One small rod, used six times in each aircraft, links a servo's arm to the lever of a control surface or of the nose wheel. The two lever pins are parallel and 60 mm apart.

At each end sits a bought nylon clevis with an M2.5 thread. Measured from its pin, the threaded hole begins 20 mm away and ends 11 mm away. A 2 mm thick jam nut locks each clevis. The fitter must be able to shorten the linkage by about 2 mm at either end to set the surface straight.

Both levers are 18 mm long and swing together, at most 30° either way from square to the rod (at the nose wheel). The servo stalls at 0.75 N m. At 30° the rod pulls on an arm of only 15.6 mm, so it sees up to 48 N, in push or pull. Most of the rods lie outside in the air stream, on wet grass and near exhaust oil, and nobody will repaint them. Quantity: 360 a year.

The clevises fix the thread, so the rod is 2.5 mm wire. I check it for push over the full 60 mm between pins, as if it were threaded all along with a core of about 1.95 mm: π² x 193,000 x 0.71/60² = 376 N, nearly eight times the load. Nothing thicker is needed.

The rod is 34 mm long, so each end stops 13 mm from its pin. That leaves 7 mm of thread in the nylon and 2 mm of free hole for shortening. Each end is threaded for 11 mm: 7 in the clevis, 2 under the nut and 2 for adjustment. The middle 12 mm stay plain.

Stainless steel 304 needs no coating in the wet. The rod is straight, so the work is only cutting wire to length, a 0.3 mm chamfer to start the die, and two threads.

The model, in CadQuery:

```python
"""Push rod."""

import cadquery as cq

LINK = 60
ROD_D = 2.5
CLEVIS = 20
CLEVIS_THREAD = 7

ROD_GAP = CLEVIS - CLEVIS_THREAD  # from a clevis pin to the rod's end

result = (
    cq.Workplane("XZ", origin=(0, ROD_GAP, 0))
    .circle(ROD_D / 2)
    .extrude(-(LINK - 2 * ROD_GAP))
    .edges("%CIRCLE")
    .chamfer(0.3)
)
```
